Upper half of the clamp that holds a drone's motor housing on its arm. It comes off when a depot changes the housing. Distances run inboard from the tube's end.

- Tube: carbon, 35 mm outside and only 1 mm thick, with a 3.1 mm hole in its top at 11 mm, for a peg that stops the housing turning or sliding.
- Lower half: a cradle 47 mm long and 54 mm wide, its edge 0.4 mm below the tube's axis. M3 threads at 22 and 38 mm, 23 mm each side of the axis.
- The housing's body rises at the tube's end.
- Load: 150 N upward at the rotor, 68 mm beyond the tube's end, which levers the cap's inboard end against the tube.
- Wet, dusty; 2,400 a year.

Thin carbon tube wants its pressure spread, so the cap covers nearly the whole cradle: 46.5 mm long, half a millimetre clear of the housing's body. Its edges stop 0.4 mm above the axis, so the halves never meet and the screws always grip.

Four M3 screws at 0.5 N m give about 830 N each. Over 35 x 46.5 mm that is 2 MPa, or 36 MPa of hoop stress in the 1 mm wall. Under the rotor's lift the tube bears about 8 mm inside each end of the clamp, 31 mm apart. That asks for 150 x (68 + 8) / 31 = 370 N at the inboard end, about a ninth of the clamping force.

The section is a flat-topped roof, milled from the end in 6061-T6 along with the 35 mm bore. The crown is 3 mm thick, enough thread for an M3 peg screw that enters the tube's hole. Notches 8 mm wide, open to the side, sink the screw heads to 6 mm above the axis.

The part in build123d (millimetres):

```python
"""Pod cap. x runs outboard and is 0 at the rotor's axis, so the tube ends at x = -68; z = 0 is the tube's axis."""

from build123d import *

X = Vector(1, 0, 0)
Z = Vector(0, 0, 1)
CLEAR = {3: 3.4, 4: 4.5, 5: 5.5}
TUBE_D = 35
SPLIT = 0.4                                     # a clamp's half stops this far short of the tube's middle
PEG_D = 3
CRADLE_X, CRADLE = (-115, -68), [(27, SPLIT), (27, 6), (9, 20)]
CAP_SCREWS = [(x, y) for x in (-106, -90) for y in (-23, 23)]
CAP_SEAT, CAP_NOTCH, CAP_PEG, CAP_CROWN = 6, 8, -79, 20.5


def bore(at, way, d, depth):
    """Sinks a hole in the part that is being built."""
    add(Solid.make_cylinder(d / 2, depth, Plane(at, z_dir=way)), mode=Mode.SUBTRACT)


def polygon(points, radius=0):
    with BuildSketch() as shape:
        with BuildLine():
            Polyline(points, close=True)
        make_face()
        if radius:
            fillet(shape.vertices(), radius)
    return shape.sketch


def clamp_section(way, crown):
    half = [(y, way * z) for y, z in [*CRADLE[:-1], (CRADLE[-1][0], crown)]]
    return Plane.YZ * polygon(half + [(-y, z) for y, z in half[::-1]])


mouth, neck = CRADLE_X
with BuildPart() as cap:
    extrude(Pos(mouth) * clamp_section(1, CAP_CROWN), neck - mouth - 0.5, dir=X)
    bore((mouth, 0, 0), X, TUBE_D, neck - mouth)
    for x, y in CAP_SCREWS:
        with BuildSketch(Plane.XY.offset(CAP_SEAT)):
            with Locations((x, y * 1.25)):
                SlotCenterToCenter(abs(y) / 2, CAP_NOTCH, rotation=90)
        extrude(amount=TUBE_D / 2, mode=Mode.SUBTRACT)
        bore((x, y, 0), Z, CLEAR[3], CAP_SEAT)
    bore((CAP_PEG, 0, 0), Z, PEG_D, TUBE_D)

result = cap.part
```
